This is the lower jaw of one-handed snips for 1.2 mm steel sheet. It turns on a bolt, and a handle draws its tang inward.

Datum: bolt axis; z = 0 is the shear plane, z up into this blade; x points to the hand. Tool open.
- Bolt: 8.45 mm shank; underside of its 11 mm hexagon head at z = 7.3.
- Handle pin: 5.4 mm, at (48.4, 18.9). Handle walls 9 mm apart, centred on z = 1.05.
- Opening stop: the handle's front edge, through (41.8, 27.2), square to a line 19.5° above x.
- Closing stop, after 10.3° of turn: a wall edge along y = 10.2 in this blade's axes, z 3.45 to 5.45.
- Spring wire needs y < 13, z < 3.4 free for x 22 to 60.
- Opposing edge: (-14, 3) to (-49, 24), bowed toward this jaw; it closes 20.5°.
- Loads: 1.5 kN at the pin, 74 N m at the jaw.
- Edge at least 57 HRC.
- 50,000 a year.

The handle is centred 1.05 mm from the shear plane, while the boss lies wholly on one side of it. The tang must therefore be cranked by 2.45 mm, so I drop forge the blade in 50CrMo4 with 5° draft.

The boss is milled to 7.3 mm under the bolt head and reamed to 8.5 mm. Raised lands on the tang are milled to 8.8 mm, which leaves 0.1 mm a side between the handle walls. Two milled faces meet the stops. A rebate below y = 13.2 lets the spring wire pass and leaves a 2 mm rim where the closing handle lands.

The arched tang is weakest where it leaves the boss, about 13 mm deep and 7 mm thick: 1,530 N × 36 mm gives about 280 MPa, still far below yield once the forging is quenched and tempered.

The edge is a 75° wedge, slightly convex, with serrations at 0.8 mm pitch to hold the sheet. Behind it the face is relieved, so only a narrow land rubs. From 28 mm outward the face is ground toward the other jaw to keep the edges pressed together.

The edge sets the choice of steel: 50CrMo4 induction hardens to at least 58 HRC, above the 57 HRC needed, where the commoner 42CrMo4 gives 56 HRC, one point short.

The model, in CadQuery:

```python
"""Near blade."""

from math import atan2, cos, degrees, radians, sin, sqrt, tan
import cadquery as cq

SWING, TANG_ARM, EAR_HOLE = 39, 52, cq.Vector(28.5, 10)
EAR_OPEN = cq.Plane.XY().rotated((0, 0, SWING / 2)).toWorldCoords(EAR_HOLE)
TANG_HOLE = cq.Vector(sqrt(TANG_ARM**2 - EAR_OPEN.y**2), EAR_OPEN.y)
OPEN = cq.Plane.XY(origin=(TANG_HOLE - EAR_OPEN).toTuple()).rotated((0, 0, SWING / 2))
SHEET = 2
WIDTH = 13
BACK_START = 25
STAGGER = (SHEET + 0.1) / 2
INNER = WIDTH / 2 - STAGGER
BOSS, TANG, PARTING, DRAFT, CORNER, BOLT_HOLE, TANG_BORE = 7, 7, 1.5, 5, 1, 8.5, 5.5
SET = [(28, 0), (43, 0.02), (60, 0.07)]  # (from the bolt, bow toward the other jaw): presses the edges together where they cross
NEAR_SEAT = (11, BOSS + 0.3)
STOCK, RUN_OUT, RELIEF, FACET_FOOT = 0.8, 16, 0.7, 2.5
STEP = [OPEN.toWorldCoords((BACK_START + STOCK, y)) for y in (16.5, 23)]
LOBE = [(47, 8.8, 7), (55.5, 15, 6), (56.5, 26.5, 6), (STEP[0].x, STEP[0].y, 1.5)]
LAND, LAND_WIDTH = [(31.5, 15, 1.5), (43, 9.2, 4), (50, 9.2, 3), (54, 17, 6), (53.5, 24, 4), (43, 23, 4)], WIDTH - 2 * SHEET - 0.2
REBATE_CUTTER, REBATE_FLOOR = 10, INNER - SHEET
REBATE = [cq.Vector(x, 13.2 - REBATE_CUTTER / 2) for x in (60, 27)]
CUTTER, FLAT = 4, TANG_HOLE.y - 8.75
STOP_CUTS = [[OPEN.toWorldCoords((BACK_START - 0.1 + CUTTER / 2, y)) for y in (27, 19)], [cq.Vector(x, FLAT - CUTTER / 2) for x in (37, 53)]]
ARCH = [(11.5, -8.5, 9), (12.5, 12, 9), (27, 13.5, 30), *LOBE, (STEP[1].x, STEP[1].y, 2.5), (14, 26, 50), (-5, 12, 30)]
NEAR_JAW = [(-12.5, 2.5, 4), (-35, 6.5, 200), (-55, 7.5, 1.3), (-56, 4.5, 1.3), (-1.5, -13.5, 16)]
NEAR_RELIEF = [(-9, -1, 3), (-33, 2.5, 100), (-58, 4, 3), (-58, -18, 3), (-9, -18, 3)]
NEAR_FACET = [(-12.5, 2, 4), (-7.5, 12, 1), (-60, 12, 1), (-60, 6, 1), (-35, 5, 250)]
CRANK = 28, [(-65, -STOCK, 0), (RUN_OUT - 3, -STOCK, 3), (RUN_OUT, 0.2, 3), (25, STAGGER - TANG / 2, 6), (65, STAGGER - TANG / 2, 0),
             (65, STAGGER + TANG / 2, 0), (25.5, STAGGER + TANG / 2, 6), (16.5, BOSS, 6), (5, BOSS, 0), (5, 12, 0), (-65, 12, 0)]
NEAR_TAPER = 188, [(-20, BOSS, 0), (9.5, BOSS, 6), (20, 8.5, 30), (60, 3, 0), (60, 14, 0), (-20, 14, 0)]
NEAR_EDGE = cq.Vector(-14, 2.5), cq.Vector(-58, 6.5), 250
SLOPE, LEAN, TOOTH_PITCH, TOOTH_FLANK = 55, 20, 0.8, 25


def outline(corners, plane="XY", inset=0):
    """Counter-clockwise (x, y, radius) corners, rounded, with the whole line moved inward by the inset."""
    sketch = cq.Workplane(plane)
    for i, (x, y, radius) in enumerate(corners):
        corner = cq.Vector(x, y)
        before = (corner - cq.Vector(*corners[i - 1][:2])).normalized()
        after = (cq.Vector(*corners[(i + 1) % len(corners)][:2]) - corner).normalized()
        half = before.getAngle(after) / 2
        arc = [
            (corner - before * (radius * tan(half)), before),
            (corner + (after - before).normalized() * (radius * (1 / cos(half) - 1)), before + after),
            (corner + after * (radius * tan(half)), after),
        ]
        start, middle, end = [point + cq.Vector(-way.y, way.x).normalized() * inset for point, way in arc]
        sketch = sketch.lineTo(start.x, start.y) if i else sketch.moveTo(start.x, start.y)
        if radius:
            sketch = sketch.threePointArc((middle.x, middle.y), (end.x, end.y))
    return sketch.close()


def side_plane(angle):
    """Upright plane through the bolt, its x axis turned by the angle."""
    a = radians(angle)
    return cq.Plane((0, 0, 0), (cos(a), sin(a), 0), (sin(a), -cos(a), 0))


def drafted(corners, z, height, angle):
    foot = outline(corners, cq.Plane.XY(origin=(0, 0, z)))
    top = outline(corners, cq.Plane.XY(origin=(0, 0, z + height)), height * tan(radians(angle)))
    return cq.Workplane(obj=cq.Solid.makeLoft([foot.val(), top.val()], True))


def slot(start, end, width, z=0):
    along, middle = end - start, (start + end) * 0.5
    return cq.Workplane("XY", origin=(middle.x, middle.y, z)).slot2D(along.Length + width, width, degrees(atan2(along.y, along.x)))


def edge_plane(throat, tip, radius, height):
    flat = cq.Plane(((throat + tip) * 0.5).toTuple(), (tip - throat).toTuple(), (0, 0, 1))
    return cq.Plane(cq.Location(flat) * cq.Location((0, 0, 0), (1, 0, 0), LEAN) * cq.Location((0, 0, height)))


def serration(throat, tip, radius, back=0):
    """Crests and roots of the teeth in the edge's plane, so far behind the edge."""
    chord, half = (tip - throat).Length, TOOTH_PITCH / 2
    centre, count, depth = sqrt(radius**2 - chord**2 / 4), round(chord / TOOTH_PITCH), half * tan(radians(TOOTH_FLANK))
    teeth = []
    for k in range(2 * count + 1):
        reach, angle = radius - back - k % 2 * depth, (k - count) * half / radius
        teeth.append(cq.Vector(reach * sin(angle), centre - reach * cos(angle)))
    return teeth


# forging, in 50CrMo4 for the hardness of the edge
blade = (
    drafted(ARCH + NEAR_JAW, PARTING, 9, DRAFT)
    .mirror("XY", (0, 0, PARTING), union=True)
    .intersect(outline(CRANK[1], side_plane(CRANK[0])).extrude(70, both=True))
    .cut(outline(NEAR_TAPER[1], side_plane(NEAR_TAPER[0])).extrude(40, both=True))
)
flanks = blade.faces().filter(lambda face: abs(face.normalAt().z) < 0.2)
rims = blade.faces().filter(lambda face: abs(face.normalAt().z) >= 0.2).edges().vals()
blade = flanks.edges().filter(lambda edge: any(edge.isSame(rim) for rim in rims)).fillet(CORNER)
blade = blade.cut(drafted(NEAR_RELIEF, -STOCK, STOCK + RELIEF, 45)).cut(drafted(NEAR_FACET, FACET_FOOT, 7, -40))
for side in (1, -1):
    blade = blade.union(drafted(LAND, PARTING, STAGGER + side * (LAND_WIDTH / 2 + STOCK) - PARTING, side * DRAFT))
blade = blade.union(
    cq.Workplane(obj=cq.Solid.makeCone(NEAR_SEAT[0] / 2 + 0.5, NEAR_SEAT[0] / 2, 4, cq.Vector(0, 0, NEAR_SEAT[1] + STOCK - 4)))
)

# inner face of the jaw
throat, tip, _ = NEAR_EDGE
inner_face = (
    cq.Workplane(side_plane(degrees(atan2(tip.y, tip.x))))
    .polyline([(-30, 0), (-30, -2), (SET[-1][0], -2), *((along, -bow) for along, bow in reversed(SET))])
    .close()
    .extrude(40, both=True)
)
jaw_side = cq.Workplane(side_plane(CRANK[0])).center(RUN_OUT - 50, 0).rect(100, 20).extrude(100, both=True)
blade = blade.cut(inner_face.intersect(jaw_side))

# lands and bolt seat
for side in (1, -1):
    land_plane = cq.Plane.XY(origin=(0, 0, STAGGER + side * LAND_WIDTH / 2))
    blade = blade.cut(outline(LAND, land_plane).extrude(side * 2 * STOCK))
blade = blade.cut(cq.Workplane("XY", origin=(0, 0, NEAR_SEAT[1])).circle(NEAR_SEAT[0] / 2 + 1).extrude(2 * STOCK))

# serrated edge
sections = []
for back in (-0.5, 4):
    teeth = serration(*NEAR_EDGE, back)
    way = (teeth[0] - teeth[1]).normalized()
    run_out = teeth[0] + way * (0.5 + back * sin(radians(TOOTH_FLANK)))
    points = [run_out + cq.Vector(-way.y, way.x) * 8, run_out, *teeth[1:], teeth[-1] - cq.Vector(0, 8)]
    plane = edge_plane(*NEAR_EDGE, back * tan(radians(SLOPE)))
    sections.append(cq.Wire.makePolygon([plane.toWorldCoords(point) for point in points], close=True))
blade = blade.cut(cq.Workplane(obj=cq.Solid.makeLoft(sections, True)))

# holes
blade = blade.cut(cq.Workplane("XY").circle(BOLT_HOLE / 2).extrude(20, both=True))
blade = blade.cut(cq.Workplane("XY", origin=TANG_HOLE.toTuple()).circle(TANG_BORE / 2).extrude(20, both=True))

# stops and rebate
for start, end in STOP_CUTS:
    blade = blade.cut(slot(start, end, CUTTER).extrude(TANG, both=True))
blade = blade.cut(slot(*REBATE, REBATE_CUTTER, REBATE_FLOOR).extrude(-LAND_WIDTH))

result = blade
```
